The fingers, thumb, circuit board and shells of a robot hand are screwed to this piece, and the same one must serve left and right hands. Datum: the wrist's shoulder on its axis, as (across, up) in mm. The wrist has a flat 22 mm wide and 14 mm high with M2.5 threads at (±5.5, 3.5 and 10.5).

Finger pivots lie at (35.25, 98), (15.75, 99), (-3.75, 98) and (-23.25, 95). Below each, the knuckle has screws at 10 and 17 mm, its servo at 24 and 43. Further M2 screws: thumb post (29, 13.5 and 37.5), thumb servo (4.1 and -14.9, 24.5), circuit board (-14 and 26, 66.5). Shell screws, 2.2 mm tapping: (-13.5, 75), (25.5, 75), (-14, 35).

Six servo leads cross with plugs that need 6.5 mm. The fingertips may be pushed with 40 N, 160 mm beyond the wrist's flat. The shell is 80 mm wide inside. 200 a year.

The neighbours have flat seats on one face or the other, so a flat plate does it, laser-cut from 6061 and then drilled and tapped. Every hole goes right through without a countersink, so the plate is simply turned over for the other hand.

The thickness comes from bending at the end of the wrist's flat. If only the 22 mm over that flat carried 40 N x 160 mm = 6.4 N m, a 3 mm plate would see 195 MPa, still under the alloy's yield of about 270. An M2 thread has seven turns in it.

Knuckles and circuit board screw into threads in the plate. Servos and thumb post have their own threads, so they get 2.4 mm clearance holes. The front edge steps from finger to finger, 6.5 mm behind each pivot, so that a curling finger has room. The plate is 70.5 mm wide there and narrows to 22 at the wrist. Five 6.5 mm holes pass the plugs, as the two middle fingers share one: three near the knuckles and two lower down for the thumb's servos.

One of those two has to keep clear of the thumb servo's case, which lies flat on the plate from 10.1 to -19.9 across and from 18.5 to 30.5 up. This servo is the same as the fingers', with its lead at the nose, so a hole straight under it, at (-6, 24.5), would be wholly covered and the lead couldn't get in. The hole therefore lies at (2, 36), its edge 2.25 mm above the case, and the lead turns back to it round the case's corner. The one at (14, 35) is for the servo in the thumb.

CAD program (FreeCAD, mm):

```python
"""Palm plate, flat, as for the left hand; turned over for the right. Its x is the hand's y, across, and its y the hand's z, up, with the wrist's shoulder at y = 66."""

import math
import FreeCAD as App
import Part
from FreeCAD import Vector

CLEAR = {2: 2.4, 2.5: 2.9, 3: 3.4, 4: 4.5, 5: 5.5, 6: 6.6, 8: 9, 10: 11}
STUB_SHOULDER = 66
PLATE_T = 3
PLATE_SCREWS = [(y, z) for y in (-5.5, 5.5) for z in (69.5, 76.5)]
HAND_MID, FINGER_PITCH, KNUCKLE_X, KNUCKLE_Z = 6, 19.5, 4, 165
FINGERS = {name: (HAND_MID + (1.5 - k) * FINGER_PITCH, KNUCKLE_Z - back) for k, (name, back) in enumerate((("index", 1), ("middle", 0), ("ring", 1), ("little", 4)))}
DRIVE_PIN = (-5.6, 4.3)
DRIVE_LINK_L = 9
KNUCKLE_SCREWS = (-10, -17)
SERVO_X = -6
SERVO_NOSE = -18
SERVO_SCREWS = (-24, -43)
THUMB_AXIS = (-9, 29)
THUMB_POST = (77, 106)
THUMB_LUG = 5
THUMB_LEVER = 8
SWING_Z = 90.5
SWING = (45, 115)
SHELL_SCREWS = [(HAND_MID - FINGER_PITCH, 141), (HAND_MID + FINGER_PITCH, 141), (-14, 101)]
HAND_BOARD_Z = 123.5
HAND_BOARD_SCREWS = [(-20, 9), (20, 9)]
PLUG_HOLE, FINGER_LEADS, SWING_LEAD, THUMB_LEAD = 6.5, [(HAND_MID + k * FINGER_PITCH, z) for k, z in ((1, 151), (0, 151), (-1, 148))], (2, 102), (14, 101)  # the swing servo's case covers the plate up to z = 96.5, so its lead's hole lies above that


def polar(r, angle, z=0):
    return Vector(r * math.cos(math.radians(angle)), r * math.sin(math.radians(angle)), z)


SERVO_REACH = DRIVE_PIN[1] - DRIVE_LINK_L - SERVO_NOSE  # of the fork's pin, with the rod right out


def swing_nose():
    """The y of the swing servo's nose."""
    return swing_linkage(SWING[1])[1] - SERVO_REACH


def palm_plate_holes():
    """(y, z, diameter)"""
    holes = [(y, z, CLEAR[2.5]) for y, z in PLATE_SCREWS] + [(y, z, 2.6) for y, z in SHELL_SCREWS] + [(y, z, PLUG_HOLE) for y, z in (*FINGER_LEADS, SWING_LEAD, THUMB_LEAD)]
    for y, z in FINGERS.values():
        holes += [(y, z + dz, 2) for dz in KNUCKLE_SCREWS] + [(y, z + dz, CLEAR[2]) for dz in SERVO_SCREWS]
    holes += [(swing_nose() + dz - SERVO_NOSE, SWING_Z, CLEAR[2]) for dz in SERVO_SCREWS] + [(THUMB_AXIS[1], z, CLEAR[2]) for z in thumb_post_screws()]
    return holes + [(HAND_MID + y, HAND_BOARD_Z + z, 2) for y, z in HAND_BOARD_SCREWS]


def palm_plate_outline():
    front = [(y + way * (FINGER_PITCH / 2 if 0 < k + (way < 0) < 4 else 6), z - 6.5) for k, (y, z) in enumerate(FINGERS.values()) for way in (1, -1)]
    return [(-11, STUB_SHOULDER + 0.5), (11, STUB_SHOULDER + 0.5), (31, 76), (33.5, 84), (33.5, 104), (front[0][0], 118), *front, (front[-1][0], 104), (-25, 82)]


def thumb_post_screws():
    return THUMB_POST[0] + THUMB_LUG / 2, THUMB_POST[1] - THUMB_LUG / 2


def swing_linkage(swing):
    """The lever's pin (x, y) and the fork's y, with the thumb swung that far from the side of the hand."""
    pin = Vector(*THUMB_AXIS, 0) + polar(THUMB_LEVER, swing - 90)
    return (pin.x, pin.y), pin.y - math.sqrt(DRIVE_LINK_L ** 2 - (pin.x - KNUCKLE_X - SERVO_X) ** 2)


corners = [Vector(y, z, 0) for y, z in palm_plate_outline()]
plate = Part.Face(Part.makePolygon(corners + corners[:1])).extrude(Vector(0, 0, PLATE_T))
holes = [Part.makeCylinder(d / 2, PLATE_T, Vector(y, z, 0)) for y, z, d in palm_plate_holes()]

result = plate.cut(holes)
Part.show(result)
```
